Design the small housing through which a servo motor's power lead leaves its side. It turns the lead toward the motor's front, holds it against a pull and presses its seals.

All positions are from the point midway between two M3 threads in the motor's flat side, 8.7 mm to each side; they run through the wall, which takes about 4 mm of thread. A window for the four cores, 17 mm wide and 4.4 long, is centred 7.6 mm to the rear. The 6.3 mm jacket runs forward, 4.9 mm above the side, and carries a crimped ring, 7.6 x 2.5, whose front face should stop 3.2 mm forward. A flat rubber seal, 1.8 mm thick, is to be closed to 1.4; a rubber block in front of the ring seals the jacket.

The lead arrives finished, with terminals on it. The housing may stand out 15 mm. The cores carry 200 V, the site is IP65, and the side reaches 90 °C. Quantity: 20,000 a year.

With live cores inside, a metal housing would need its own earth; a plastic one does not. It is moulded in flame-retardant PBT with 30 % glass, in the motor's colour, with 2 mm walls, 1.5 mm round the screw pockets, and 3° draft outside.

The lead is already finished, so nothing can be threaded through. Both openings for it are notches, open at the foot, and the housing drops over the lead. Inside, a fork, 1.8 mm thick at its root and 1.2 mm at its tips, has a notch of 6.5 mm. The jacket fits, and the 7.6 mm ring catches by 0.55 mm on each side.

Two stops, 5.6 mm across, stand 0.55 mm below the foot. With the 0.85 mm recess above it they fix the seal at 1.4 mm, however tight the screws. Skirts 1 mm wide keep the rubber from spreading sideways.

The screw heads sit in pockets open to the sides, so M3 x 8 screws reach 4 mm into the wall. Thread lock on them keeps water from following the threads into the motor. Sloped faces trim the block, which stands out 12.4 mm.

The model, in FreeCAD:

```python
"""Power outlet. The origin is the middle of its foot, 0.55 mm above the motor's side; z points away from the side."""

import math

import FreeCAD as App
import Part
from FreeCAD import Vector

CORE_DRAFT = 2
M3_CLEAR = 3.4
OUTLET_W, OUTLET_SCREW_Y = 24, 8.7
POWER_L, POWER_H, POWER_WALL, POWER_DRAFT = 22.6, 11.8, 2, 3
POWER_SLOPE, POWER_FLANK = ((-11, 5.8), (-1.8, POWER_H)), ((11.9, 2.5), (8.6, POWER_H))
POWER_SEAT, POWER_POCKET_R, POWER_POCKET_EDGE = 3.5, 3.2, 0.4
POWER_CABLE_H = 4.35
POWER_SKIRT, POWER_RECESS = 1, 0.85  # the seal lies between two skirts
POWER_STOP_D, POWER_STOP_L = 5.6, 0.55  # bear on the motor's side and set the seal's squeeze
POWER_BUSH_X, POWER_FORK_T = 5, 1.8  # the lead's clamp ring bears on the fork
CABLE_D = 6.3
OUTLET_SCREWS = [(0, -OUTLET_SCREW_Y), (0, OUTLET_SCREW_Y)]


def pegs(places, z0, r0, z1, r1):
    """Upright cones at the places, r0 at height z0 and r1 at z1."""
    return [Part.makeCone(r0, r1, z1 - z0, Vector(x, y, z0)) for x, y in places]


def drafted_block(length, width, z0, z1, draft):
    """A block with its full size at height z0, drawn in by the draft toward z1."""
    wires = []
    for z in (z0, z1):
        inset = abs(z - z0) * math.tan(math.radians(draft))
        x, y = length / 2 - inset, width / 2 - inset
        wires.append(Part.makePolygon([Vector(-x, -y, z), Vector(x, -y, z), Vector(x, y, z), Vector(-x, y, z), Vector(-x, -y, z)]))
    return Part.makeLoft(wires, True, True)


def screw_pocket(r, centre, angle, z0, z1):
    """A round pocket that is open toward the angle, with radius r at height z0 and drawn in toward z1."""
    wires = []
    for z in (z0, z1):
        inset = abs(z - z0) * math.tan(math.radians(CORE_DRAFT))
        side, end = r - inset, 3 * r - inset
        a, b = Vector(0, side, z), Vector(0, -side, z)
        c, d = Vector(end, -side, z), Vector(end, side, z)
        wires.append(Part.Wire([
            Part.Arc(a, Vector(-side, 0, z), b).toShape(),
            Part.LineSegment(b, c).toShape(),
            Part.LineSegment(c, d).toShape(),
            Part.LineSegment(d, a).toShape(),
        ]))
    place = App.Placement(Vector(centre[0], centre[1], 0), App.Rotation(Vector(0, 0, 1), angle))
    return Part.makeLoft(wires, True, True).transformed(place.toMatrix())


def power_block(inset):
    """The power outlet's outside, or with an inset its inside. x runs toward the motor's front."""
    ((x0, h0), (x1, h1)), ((y0, g0), (y1, g1)) = POWER_SLOPE, POWER_FLANK
    slopes = [((x0, 0, h0), (h0 - h1, 0, x1 - x0)), *[((0, hand * y0, g0), (0, hand * (g1 - g0), y0 - y1)) for hand in (1, -1)]]
    block = drafted_block(POWER_L - 2 * inset, OUTLET_W - 2 * inset, 0, POWER_H - inset, POWER_DRAFT)
    for point, normal in slopes:
        normal = Vector(*normal).normalize()
        place = App.Placement(Vector(*point) - normal * inset, App.Rotation(Vector(0, 0, 1), normal))
        block = block.cut(Part.makeBox(60, 60, 30, Vector(-30, -30, 0)).transformed(place.toMatrix()))
    return block.makeFillet(0.8 if inset else 1.6, [e for e in block.Edges if e.CenterOfMass.z > 0.1])


def cable_slot(r, x, length):
    """A notch for the lead, in the power outlet's end wall or its fork."""
    a, b = Vector(x, -r, POWER_CABLE_H), Vector(x, r, POWER_CABLE_H)
    c, d = Vector(x, r + 0.15, 0), Vector(x, -r - 0.15, 0)
    slot = Part.Wire([
        Part.Arc(a, Vector(x, 0, POWER_CABLE_H + r), b).toShape(),
        Part.LineSegment(b, c).toShape(),
        Part.LineSegment(c, d).toShape(),
        Part.LineSegment(d, a).toShape(),
    ])
    return Part.Face(slot).extrude(Vector(length, 0, 0))


def lies_on(edge, shell):
    """Whether the middle of the edge lies on the shell."""
    middle = edge.valueAt((edge.FirstParameter + edge.LastParameter) / 2)
    return shell.distToShape(Part.Vertex(middle))[0] < 0.01


POWER_FORK_X = POWER_BUSH_X - POWER_FORK_T

ceiling = POWER_H - POWER_WALL
part = power_block(0)
outside = part.Shells[0]
for centre, angle in zip(OUTLET_SCREWS, (-90, 90)):
    pocket = screw_pocket(POWER_POCKET_R + 0.1, centre, angle, POWER_H, POWER_SEAT)
    part = part.cut(pocket)
# only the rim of the pocket at +y is rounded
rim = [e for e in part.Edges if lies_on(e, outside) and lies_on(e, pocket.Shells[0])]
part = part.makeFillet(POWER_POCKET_EDGE, rim)

inside = power_block(POWER_WALL)
for centre, angle in zip(OUTLET_SCREWS, (-90, 90)):
    inside = inside.cut(screw_pocket(POWER_POCKET_R + 1.55, centre, angle, ceiling, 0))
fork = drafted_block(POWER_FORK_T, OUTLET_W, ceiling, 0, CORE_DRAFT)
inside = inside.cut(fork.translated(Vector(POWER_FORK_X + POWER_FORK_T / 2, 0, 0)))
part = part.cut(inside)

part = part.cut(cable_slot(CABLE_D / 2 + 0.1, POWER_FORK_X - 0.1, POWER_FORK_T + 0.2))
part = part.cut(cable_slot(CABLE_D / 2 + 0.6, POWER_L / 2 - POWER_WALL - 1, POWER_WALL + 2))
recess_w = OUTLET_W - 2 * POWER_SKIRT
part = part.cut(Part.makeBox(2 * POWER_L, recess_w, 2 * POWER_RECESS, Vector(-POWER_L, -recess_w / 2, -POWER_RECESS)))
part = part.multiFuse(pegs(OUTLET_SCREWS, -POWER_STOP_L, POWER_STOP_D / 2, POWER_RECESS, POWER_STOP_D / 2 + 0.05)).removeSplitter()
for hole in pegs(OUTLET_SCREWS, -POWER_STOP_L, M3_CLEAR / 2 + 0.1, POWER_SEAT, M3_CLEAR / 2 - 0.05):
    part = part.cut(hole)

result = part.removeSplitter()
Part.show(result)
```
